- Housing for the obstacle sensor on a quadcopter's roof.
- Datum: roof plinth z = 0, on the sensor's centre; mm.
- Plinth: eight-sided, 24.6 x 30. A base plate, 22.7 x 28.1 x 1, lies on it inside the housing.
- Circuit board: 19 x 23, top at z 2.6. Screws, 1.7 in diameter, come up through it at (6.4, 6.4) and (-6.4, -6.4); tips at z 7.
- Four light hoods, diameter 5.2, point along ±x and ±y at z 5.4, out to 17.6 from the centre. They go in from outside.
- Receiver dome: ball diameter 6.8, centred at z 13.1; flange diameter 8.6, z 10.5 to 11.5, fitted from below.
- A black foam sleeve, outside diameter 8, stands round the receiver from the board to the dome's flange, z 2.6 to 10.5.
- The emitters' light must not reach the dome from inside.
- An upside-down 1 m fall brings 1.5 J through the dome.
- Yearly need: 200,000.

The cap follows the plinth as an eight-sided shell, 25 x 30.4 mm, with 1 mm walls and a gently domed roof 12.1 mm high. It is an ABS moulding parted at the open rim. The four 5.4 mm hood holes face sideways, so each needs a slide in the mould.

Two 3.6 mm bosses come down to the board's top. The screws clamp the board and reach 4.4 mm into the bosses. Less their 1.35 mm points and the holes' 0.3 mm lead-in, that gives about 2.8 mm of full thread.

A conical collar rises to z 13.1 around a 7 mm bore for the dome. Below it, a 9 mm seat takes the dome's flange against a shoulder at z 11.5. The wall of this seat runs down to z 9.7, 0.8 mm past the top of the foam sleeve. The emitters sit lower, at z 5.4, so it is the sleeve that screens the dome from them; the wall only shades the flange's edge.

In an upside-down fall the blow pushes the dome inward, away from that shoulder, so the glue in the seat has to hold it. This is a weak spot and needs a test at 1.5 J.

The part in CadQuery (millimetres):

```python
"""Turret cap."""

import math
import cadquery as cq

SKIN = 1.0  # wall
RIB_DRAFT = 0.6
PLAY = 0.2
SIDES = (1, -1)
TURRET_W, TURRET_L, TURRET_CORNER, TURRET_H = 25, 30.4, 4.6, 12.1
TURRET_CROWN_R = 52
COLLAR_R, COLLAR_Z, DOME_R = 5.3, 13.1, 3.4
HOOD_D, HOOD_Z, HOOD_TIP = 5.2, 5.4, 17.6
DOME_FOOT = 2.6  # under the ball's centre
PILOT_D = 1.35
BOSS_D = 3.6
TURRET_TAP_L = 8
TURRET_SCREWS = [(s * 6.4, s * 6.4) for s in SIDES]
THIN_T = 0.8  # circuit board
SENSOR_Z = 1.8


def slope(degrees):
    return math.tan(math.radians(degrees))


def turned(points):
    """A profile (r, z) revolved about z."""
    return cq.Workplane("XZ").polyline(points).close().revolve(360, (0, 0, 0), (0, 1, 0))


def post(x, y, d, z0, z1, draft=0.0):
    """A round post that is d across at z0 and narrows toward z1."""
    return turned([(0, z0), (d / 2, z0), (d / 2 - abs(z1 - z0) * slope(draft), z1), (0, z1)]).translate((x, y, 0))


def pilot(x, y, z0, z1, d=PILOT_D):
    """The cored hole for a tapping screw that enters at z0, with its lead-in."""
    way = math.copysign(1, z1 - z0)
    profile = [(0, z0), (d / 2 + 0.3, z0), (d / 2, z0 + 0.3 * way), (d / 2 - abs(z1 - z0) * slope(RIB_DRAFT), z1), (0, z1)]
    return turned(profile).translate((x, y, 0))


def octagon(less, z0, z1, draft=0.0):
    """The turret's plan, less all round."""
    x, y, c = TURRET_W / 2 - less, TURRET_L / 2 - less, TURRET_CORNER - 0.6 * less
    points = [(x, c - y), (x, y - c), (x - c, y), (c - x, y), (-x, y - c), (-x, c - y), (c - x, -y), (x - c, -y)]
    return cq.Workplane("XY", origin=(0, 0, z0)).polyline(points).close().extrude(z1 - z0, taper=draft)


def turret_body(wall=0.0):
    crown = (
        cq.Workplane("XY", origin=(0, 0, TURRET_H - TURRET_CROWN_R))
        .sphere(TURRET_CROWN_R - wall, direct=(-1, 0, 0))
    )
    return octagon(wall, -wall, TURRET_H + 1, 1.2).intersect(crown)


def make_turret_cap():
    room = turret_body(SKIN)
    for x, y in TURRET_SCREWS:
        room = room.cut(post(x, y, BOSS_D, SENSOR_Z + THIN_T, TURRET_H, -RIB_DRAFT))
    room = (
        room
        .cut(post(0, 0, 2 * COLLAR_R + 0.4, COLLAR_Z - DOME_FOOT - 0.8, TURRET_H))  # shades the edge of the dome's flange from the emitters
        .union(post(0, 0, 2 * COLLAR_R - 1.6, COLLAR_Z - DOME_FOOT - 1, COLLAR_Z - DOME_FOOT + SKIN))  # seat of the dome's flange
    )
    cap = (
        turret_body()
        .union(turned([(0, TURRET_H - 0.6), (COLLAR_R + 0.4, TURRET_H - 0.6), (DOME_R + 0.8, COLLAR_Z), (0, COLLAR_Z)]))
        .cut(room)
        .cut(post(0, 0, 2 * DOME_R + PLAY, TURRET_H - 2, COLLAR_Z + 0.1))
    )
    for plane in ("YZ", "XZ"):
        cap = cap.cut(
            cq.Workplane(plane, origin=(0, 0, HOOD_Z)).circle((HOOD_D + PLAY) / 2).extrude(HOOD_TIP, both=True)
        )
    for x, y in TURRET_SCREWS:
        cap = cap.cut(pilot(x, y, SENSOR_Z + THIN_T, TURRET_TAP_L - SKIN + 0.6))
    return cap


result = make_turret_cap()
```
